Design the shaft of a small 8000 rpm servo motor, 5,000 a year. Positions run back from the motor's mounting face.

- Output end: 11 mm across, from −23 to 0, with a 4 x 4 x 18 key from the tip and an M4 thread in the end. A belt pulls with 200 N at −11.5, and peak torque is 1.5 N m. Pulleys are pushed on by hand.
- Front bearing: 12 mm bore, from 9.5 to 19.5; its inner ring is 18.4 mm across. It locates the shaft both ways.
- A 12 mm shaft seal may run just ahead of that bearing.
- Two rotor cores: 15 mm bore, from 29 to 55.6, with 3 mm keyways 1.4 mm deep. They must line up with the output key.
- Rear bearing: 10 mm bore, from 72 to 80; it moves with the shaft.
- Encoder hub: 8 mm bore, from 86.6 to 105, clamped at any angle.
- Low inertia matters.

The belt puts 285 N on the front bearing and 85 N on the rear one. The shaft is 42CrMo4, turned from both ends and ground on its five fits. Grinding needs a 60 degree centre at each end, so the M4 thread's countersink is 60 degrees as well; in one of 90 degrees the centre would bear only on an edge. Its mouth is 4.8 mm across, which leaves 0.6 mm of steel under the keyway and gives the centre a band 0.8 mm wide ahead of the thread.

A 17 mm collar stands between the front bearing and the cores and stops both. It stays under the inner ring's 18.4 mm. Behind it the steps fall from 15 to 14, 10 and 8 mm, so cores, bearing and hub all go on from the rear, and inertia stays low.

Circlip grooves secure both inner rings. The front one takes the push of a pulley. The grinding wheel runs out into narrow undercuts. The one under the front bearing's rear edge is 11.7 mm across and sees 4.9 N m, or 31 MPa before the notch effect, which is low for this steel.

Both keyways are milled in one holding, so they line up. The encoder's seat is plain and round, for any angle. The output keyway is 2.5 mm deep and leaves 1.0 mm of steel over the M4 thread.

The model, in CadQuery:

```python
"""Shaft."""

import math
import cadquery as cq

SHAFT_D, SHAFT_OUT = 11, 23
KEY, KEY_L, KEYWAY, KEYWAY_DEPTH = 4, 18, 3.97, 2.5  # keyway P9
END_THREAD, END_SINK = 10, 4.8  # M4 in the shaft end; its countersink is the 60 degree centre for grinding
TAP_DRILL = {2.5: 2.05, 3: 2.5, 4: 3.3}
PITCH = {2.5: 0.45, 3: 0.5, 4: 0.7}
DRILL_POINT = 140
FRONT_BEARING_AT = 9.5
STACK_AT, REAR_BEARING_AT = 29.5, 72
FRONT_BEARING = (12, 32, 10, 18.4, 26, 6, 7)  # 6201-2RS C3, locates the shaft
REAR_BEARING = (10, 26, 8, 15.1, 21, 4.8, 7)  # 6000-2RS C3, slides under its preload
SHAFT_CLIP_GROOVE, FRONT_CLIP_GROOVE, SHAFT_CLIP_SLOT, SHAFT_CLIP_T = 9.6, 11.5, 1.1, 1  # DIN 471
FRONT_CLIP_PLAY = 0.05
COLLAR_AT = FRONT_BEARING_AT + FRONT_BEARING[2]
FRONT_CLIP_AT = FRONT_BEARING_AT - SHAFT_CLIP_T
SHAFT_CLIP_AT = REAR_BEARING_AT + REAR_BEARING[2]
CORE_BORE = 15
CORE_L = 13.3
CORE_PRESS = 0.02
MAGNET_POCKET = 12.8
CORE_KEY = 3
CORE_KEY_L = 25
CORE_KEYWAY = 2.98
CORE_KEYWAY_DEPTH = 1.8
COLLAR_D, BARREL_SHAFT_D, JOURNAL_PRESS = 17, 14, 0.005  # journals k5
ENCODER_SHAFT_D, ENCODER_SHAFT_PLAY, ENCODER_SHAFT_AT, SHAFT_END = 8, 0.01, 82.5, 105  # g5, and round: the hub is clamped at any angle
SHAFT_EDGE = 0.3
UNDERCUT_DEPTH, CENTRE_HOLE = 0.15, 2.5  # run-outs for the grinding wheel, as wide as the circlip's groove; 60 degree centre
CORE_MID = STACK_AT + MAGNET_POCKET
CORE_AT = CORE_MID - CORE_L


def slope(angle):
    return math.tan(math.radians(angle))


def rim(body, z):
    """The largest circle about the axis at one height."""
    circles = body.edges("%CIRCLE").filter(lambda e: abs(e.Center().z - z) < 0.01)
    return circles.sort(lambda e: e.radius()).last().val()


def drilled_depth(size, thread):
    return thread + 2 * PITCH[size]


def drill_point(d):
    return d / 2 / slope(DRILL_POINT / 2)


def tapped_hole(size, thread, z):
    """A blind tapped hole that goes up from z, with the drill's point."""
    drill, depth = TAP_DRILL[size], drilled_depth(size, thread)
    return (
        cq.Workplane("XZ", origin=(0, 0, z))
        .polyline([
            (0, 0),
            (size / 2, 0),
            (size / 2, thread),
            (drill / 2, thread),
            (drill / 2, depth),
            (0, depth + drill_point(drill)),
        ])
        .close()
        .revolve(360, (0, 0, 0), (0, 1, 0))
    )


CORE_KEY_FLOOR = cq.Plane(origin=(0, CORE_BORE / 2 - CORE_KEYWAY_DEPTH, CORE_MID), xDir=(0, 0, 1), normal=(0, 1, 0))


def shaft_steps():
    """Each length of the shaft: diameter, from, to."""
    core_end = CORE_MID + CORE_L
    return [
        (SHAFT_D, -SHAFT_OUT, 0),
        (FRONT_BEARING[0] + JOURNAL_PRESS, 0, COLLAR_AT),
        (COLLAR_D, COLLAR_AT, CORE_AT),
        (CORE_BORE + CORE_PRESS, CORE_AT, core_end),
        (BARREL_SHAFT_D, core_end, REAR_BEARING_AT),
        (REAR_BEARING[0] + JOURNAL_PRESS, REAR_BEARING_AT, ENCODER_SHAFT_AT),
        (ENCODER_SHAFT_D - ENCODER_SHAFT_PLAY, ENCODER_SHAFT_AT, SHAFT_END),
    ]


def shaft_grooves():
    """Diameter and front edge of the five undercuts and of both circlips' grooves, from the front to the rear."""
    steps = shaft_steps()
    undercuts = [(d, end - SHAFT_CLIP_SLOT) for d, start, end in steps[:2]] + [(d, start) for d, start, end in (steps[3], *steps[5:])]
    clips = [(FRONT_CLIP_GROOVE, FRONT_CLIP_AT - FRONT_CLIP_PLAY), (SHAFT_CLIP_GROOVE, SHAFT_CLIP_AT)]
    return sorted([(round(d, 1) - 2 * UNDERCUT_DEPTH, z) for d, z in undercuts] + clips, key=lambda groove: groove[1])


shaft = cq.Workplane("XY")
for d, start, end in shaft_steps():
    shaft = shaft.union(cq.Workplane("XY", origin=(0, 0, start)).circle(d / 2).extrude(end - start))
shaft = shaft.newObject(
    [rim(shaft, z) for z in [-SHAFT_OUT, *[end for d, start, end in shaft_steps()]]]
).chamfer(SHAFT_EDGE)

for d, z in shaft_grooves():
    shaft = shaft.cut(cq.Workplane("XY", origin=(0, 0, z)).circle(COLLAR_D).circle(d / 2).extrude(SHAFT_CLIP_SLOT))

# centre hole
shaft = shaft.cut(
    cq.Workplane(obj=cq.Solid.makeCone(
        CENTRE_HOLE / 2, 0, CENTRE_HOLE / 2 / slope(30), pnt=cq.Vector(0, 0, SHAFT_END), dir=cq.Vector(0, 0, -1)
    ))
)

# keyway, open at the tip
key_floor = cq.Plane(origin=(0, SHAFT_D / 2 - KEYWAY_DEPTH, -SHAFT_OUT), xDir=(0, 0, 1), normal=(0, 1, 0))
shaft = shaft.cut(cq.Workplane(key_floor).slot2D(2 * KEY_L, KEYWAY).extrude(KEY))

shaft = shaft.cut(tapped_hole(4, END_THREAD, -SHAFT_OUT))
shaft = shaft.cut(
    cq.Workplane(obj=cq.Solid.makeCone(
        END_SINK / 2, 0, END_SINK / 2 / slope(30), pnt=cq.Vector(0, 0, -SHAFT_OUT), dir=cq.Vector(0, 0, 1)
    ))
)

# keyway for the cores
shaft = shaft.cut(cq.Workplane(CORE_KEY_FLOOR).slot2D(CORE_KEY_L, CORE_KEYWAY).extrude(CORE_KEY))

result = shaft
```
